In a bellows-sealed hand valve, 2,000 a year, this piece guides a stainless stem of Ø19.95 mm through a 22.5 mm stroke and stops it turning. With levels from the bonnet's outer face, positive outward, it sits in a Ø25 mm bonnet bore that ends at -14.2, under a drive nut with a Ø30 mm recess whose floor presses at +6 and has a Ø2 mm vent 9 mm from the axis, and inside a bellows of 27 mm bore; the poppet's back rises to -37.7, and the stem's end moves between -19.5 (shut) and +3. The stem carries a round-ended key 3 mm wide and 10 mm long with 0.2 mm chamfers, its crest 11.2 mm from the axis and its middle at -36.2 when shut, which may see 5 N·m if the drive seizes, and the greased air space inside the bellows must breathe.

Guidance is poorest when the valve is shut, so the bush reaches as far down as the poppet allows: to -37, which leaves 17.5 mm of stem inside it. Phosphor bronze runs against the stainless stem without galling. The bush is turned, and its keyway is broached from end to end.

The body is Ø24.95, to slip into the bonnet and stay 1 mm clear of the folds. A Ø29.95 head, 6 mm thick, rests on the bonnet and is clamped by the nut.

The keyway is 3.04 mm wide, which limits twist to about 0.1° either way. Shut, some 4.3 mm of the key's straight flank still bears, 1 mm high below its chamfer. At 5 N·m that is 476 N on 4.2 mm², or about 113 MPa. The keyway leaves about 1 mm of wall at its corners.

A Ø2 hole just under the bonnet opens into the keyway and lets the bellows breathe through the nut's vent. Over the last 8 mm of opening the key covers this hole, and the air has only the 0.2 mm gap over the key's crest, about 0.7 mm². At one turn of the knob a second some 2 cm³/s must pass, at about 3 m/s, which is easy unless grease fills the gap: grease the key on its flanks only.

The model, in OpenSCAD:

```openscad
// Guide bush; z = 0 is its inner end, at level -37, and z points outward.

$fn = 96;

EDGE = 0.3;  // broken edges and lead-ins
RUN = 0.05;  // play of the stem in the guide bush, and of the bush in bonnet and drive nut
GUIDE_D = 20;
BUSH_D = 25;
BUSH_L = 43;
BUSH_HEAD_D = 30;
BUSH_HEAD_T = 6;
VENT_D = 2;
BUSH_VENT_AT = 21.5;
KEYWAY_W = 3.04;  // sliding fit D10 in the bush
KEYWAY_TO = 11.4;  // its floor, from the axis
eps = 0.01;

// The turned body, with its bore and broken edges.
module body() {
    bore_r = GUIDE_D / 2;
    bush_r = (BUSH_D - RUN) / 2;
    head_r = (BUSH_HEAD_D - RUN) / 2;

    rotate_extrude()
        polygon([
            [bore_r + EDGE, 0],
            [bush_r - EDGE, 0],
            [bush_r, EDGE],
            [bush_r, BUSH_L - BUSH_HEAD_T],
            [head_r, BUSH_L - BUSH_HEAD_T],
            [head_r, BUSH_L - EDGE],
            [head_r - EDGE, BUSH_L],
            [bore_r + EDGE, BUSH_L],
            [bore_r, BUSH_L - EDGE],
            [bore_r, EDGE]
        ]);
}

module bush() {
    difference() {
        body();

        // keyway
        translate([0, -KEYWAY_W / 2, -eps])
            cube([KEYWAY_TO, KEYWAY_W, BUSH_L + 2 * eps]);

        // vent
        translate([0, 0, BUSH_VENT_AT])
            rotate([0, 90, 0])
                cylinder(d = VENT_D, h = BUSH_D);
    }
}

bush();
```
